Operators load empty bags into a long magazine. Each end of it needs a cover over the front, top and edges; that makes 24 a year.

Heights are from the floor, depths from the magazine's end face. Two end cheeks stand with their inner faces 1,242 mm apart. They are 200 mm deep and reach from 292 to 786 mm high; the cover is welded between them. Inside, a conveyor's side plates begin at a depth of 125 mm and reach 554 mm high. Levelling spindles, 24 mm thick, come up through the open bottom at a depth of 98 mm.

People lean on the top edge: allow 500 N in the middle. No sharp edges toward the operator.

The inner top edge is the weak place, since it spans 1,242 mm between the cheeks with nothing under it. A 40 mm lip folded down along it makes an angle section. With 50 mm of the top counted in, its second moment is about 38,000 mm⁴. Then 500 N × 1,242 mm / 4 × 30 mm / 38,000 mm⁴ = 122 N/mm², about half the yield of S235.

The whole cover is one 3 mm sheet, laser-cut and bent three times: a 50 mm lip at the bottom, a front 494 mm high, a top 200 mm deep and the 40 mm lip. The folds put rounded corners where the operator leans.

The bottom lip stops 36 mm short of the levelling spindles. Everything else stays near the outside faces, clear of the conveyor.

CAD program (build123d, mm):

```python
"""End box."""

import math
from functools import cache
from build123d import *

WAYS = {"+x": (1, 0, 0), "-x": (-1, 0, 0), "+y": (0, 1, 0), "-y": (0, -1, 0), "+z": (0, 0, 1), "-z": (0, 0, -1)}
BEND_RADIUS = 1.5  # inside, in sheet thicknesses
MAG_XS, MAG_TOP, MAG_BOTTOM, END_BOX_L = (2530, 3780), 786, 292, 200
MAG_HALF = (MAG_XS[1] - MAG_XS[0]) / 2
CUT = Mode.SUBTRACT


def across(axis, level):
    """The sketch plane across an axis: (y, z) for x, (x, z) for y, (x, y) for z."""
    return {"x": Plane.YZ.offset(level), "y": Plane.XZ.offset(-level), "z": Plane.XY.offset(level)}[axis]


def outline(plane, points, holes=()):
    """A sketch through corner points; a third number rounds that corner."""
    with BuildSketch(plane) as sketch:
        for corners, mode in [(points, Mode.ADD), *((hole, CUT) for hole in holes)]:
            turning = sum(a[0] * b[1] - a[1] * b[0] for a, b in zip(corners, [*corners[1:], corners[0]]))
            Polygon(*[p[:2] for p in (corners if turning > 0 else corners[::-1])], align=None, mode=mode)
            for radius in {p[2] for p in corners if len(p) > 2 and p[2]}:
                fillet([v for v in sketch.vertices() if any(len(p) > 2 and p[2] == radius and math.dist(p[:2], (v.X, v.Y)) < 1e-4 for p in corners)], radius)
    return sketch.sketch


def plate(axis, lo, hi, points, *holes, mode=Mode.ADD):
    extrude(outline(across(axis, lo), points, holes), hi - lo, dir=WAYS["+" + axis], mode=mode)


def folded(axis, lo, hi, path, t):
    """Sheet folded along a path, which is the face on the outside of the first bend."""
    points = [Vector(*p) for p in path]
    ways = [(b - a).normalized() for a, b in zip(points, points[1:])]
    hand = math.copysign(1, ways[0].cross(ways[1]).Z)
    normals = [Vector(-w.Y, w.X) * hand for w in ways]
    near, far = [], []
    for n, p in enumerate(points):
        before, after = normals[max(n - 1, 0)], normals[min(n, len(ways) - 1)]
        q = p + (before + after) * (t / (1 + before.dot(after)))
        turn = before.cross(after).Z * hand
        radii = (0, 0) if abs(turn) < 1e-9 else ((BEND_RADIUS + 1) * t, BEND_RADIUS * t)[:: 1 if turn > 0 else -1]
        near.append((p.X, p.Y, radii[0]))
        far.append((q.X, q.Y, radii[1]))
    plate(axis, lo, hi, near + far[::-1])


@cache
def make_end_box():
    with BuildPart() as piece:
        folded("x", 4 - MAG_HALF, MAG_HALF - 4, [(50, MAG_BOTTOM), (0, MAG_BOTTOM), (0, MAG_TOP), (END_BOX_L, MAG_TOP), (END_BOX_L, MAG_TOP - 40)], 3)
    return piece.part


result = make_end_box()
```
